On a folding spray drone, this member joins the body to a branch that carries two rotors. All distances run outward from the machine's centre.
- Two body clamps with 25.15 mm bores, each 12 mm long, are centred at 104 and 144 mm. A 5 mm pin enters from above at 104 mm and sets roll and depth.
- The branch has a 25.15 mm socket from 340 to 380 mm, with M3 screws from above at 350 and 375 mm.
- The two rotors lift 108 N together at 749 mm. One rotor alone twists the member with 17 N m.
- The rotors should rise less than 10 mm through its bending.
- Two 7.5 mm cable sleeves run through it side by side.
- 800 a year, at a price that rules out costly stock. Spray mist outside.

The sockets settle the 25 mm outside diameter, so the choices left are material and wall. I saw the part from 7075-T6 tube, 282 mm long, to fill the branch socket and end flush with the inner clamp. Carbon tube would be lighter but dearer. Bare 7075-T6 pits in spray mist, so the tube is anodised once it is drilled.

Bending at the outer clamp's face is 108 N x 0.599 m = 65 N m. A 2 mm wall gives a section modulus of 770 mm³ and 84 MPa. Strength would allow less, but stiffness does not: the rotors rise 7.6 mm with this wall, 9.6 mm with 1.5 mm and 13.5 mm with 1 mm, if the outer clamp's face holds the tube rigidly. If the tube also bends between the clamps' middles, this wall gives 8.7 mm and 1.5 mm gives 11.0 mm, which is too much. The 21 mm bore still passes both cable sleeves.

Three holes are drilled through the top wall only. Two of 3.1 mm take the branch's screws. One of 5.03 mm, 6 mm from the inner end, takes the pin.

The part in FreeCAD (millimetres):

```python
"""Fixed tube. The hole at the inner end takes the dowel that sets the tube's roll and depth.
The origin lies on the tube's axis at its inner end, 98 mm from the machine's centre; x points outward and z up."""

import FreeCAD as App
import Part
from FreeCAD import Vector

Y_RADIUS = 402  # machine's centre to the branch's hinge pins, from which Y_BORE_END and Y_LOCATE are measured
TUBE = 25
FIXED_TUBE_WALL = 2
TUBE_HOLE = 3.1
Y_BORE_END = -22
Y_LOCATE = (-52, -27)
CLAMP_AT = (104, 144)
DOWEL = 5
DOWEL_PLAY = 0.03
FIXED_TUBE_START = 98
FIXED_TUBE_LENGTH = Y_RADIUS + Y_BORE_END - FIXED_TUBE_START
UP = Vector(0, 0, 1)


def rod(at, way, d, length):
    return Part.makeCylinder(d / 2, length, at, way)


def tube(d, wall, length, holes=()):
    along = Vector(1, 0, 0)
    part = rod(Vector(0, 0, 0), along, d, length)
    part = part.cut(rod(Vector(0, 0, 0), along, d - 2 * wall, length))
    for x in holes:
        part = part.cut(rod(Vector(x, 0, 0), UP, TUBE_HOLE, d))
    return part


FIXED_TUBE_HOLES = [Y_RADIUS + x - FIXED_TUBE_START for x in Y_LOCATE]
FIXED_TUBE_KEY = CLAMP_AT[0] - FIXED_TUBE_START

part = tube(TUBE, FIXED_TUBE_WALL, FIXED_TUBE_LENGTH, FIXED_TUBE_HOLES)
part = part.cut(rod(Vector(FIXED_TUBE_KEY, 0, 0), UP, DOWEL + DOWEL_PLAY, TUBE))

result = part
Part.show(result)
```
